To fix a motor's shaft lengthwise, the outer ring of its front bearing has to be clamped in the flange without play. Measured from the ring's rear face, the flange's hub ends 0.2 mm lower and has four M3 threads on a 57 mm circle at equal angles; the ring is 47 mm across, its end face runs in to about 41 mm, and it may be up to 0.12 mm narrower than nominal, while the shaft's 26 mm collar and the inner ring turn inside. The clamp must hold 69 N of thrust toward the motor, at up to about 100 °C, and the coil former behind leaves a circle of 67.4 mm; 10,000 are needed a year.

The plate has to act as a spring. If it were to lie flat on the hub, a narrow ring would rattle. Here the screws pull its corners down toward the hub, 0.2 mm lower, and with the narrowest ring 0.08 mm of that still presses on the bearing.

I stamp it from 2 mm C45 and harden it to a spring temper, so that it doesn't take a set. The blank is flat, with no bends, and the screws alone give it its shape.

It is a 51 mm square with the screws in its corners. A round plate for the same screws would need more steel and put stiff metal between them, where it isn't wanted. The corners have a 6.5 mm radius and reach 33.4 mm from the axis, inside the former's 33.7. A 41 mm bore covers the outer ring's face and stays clear of everything that turns.

CAD program (CadQuery, mm):

```python
"""Bearing plate."""

import cadquery as cq

SCREWS = {2.5: (4.5, 2.5, 2, 0.45, 2.9), 3: (5.5, 3, 2.5, 0.5, 3.4), 4: (7, 4, 3, 0.7, 4.5)}
small_screw = 3
relief_d = 41
plate_size = 51
plate_corner_r = 6.5
plate_t = 2
plate_circle = 57

plate = (
    cq.Workplane("XY")
    .box(plate_size, plate_size, plate_t, centered=(True, True, False))
    .edges("|Z")
    .fillet(plate_corner_r)
    .faces(">Z")
    .workplane(origin=(0, 0, plate_t))
    .hole(relief_d)
    .polarArray(plate_circle / 2, 45, 360, 4)
    .hole(SCREWS[small_screw][4])
)

result = plate
```
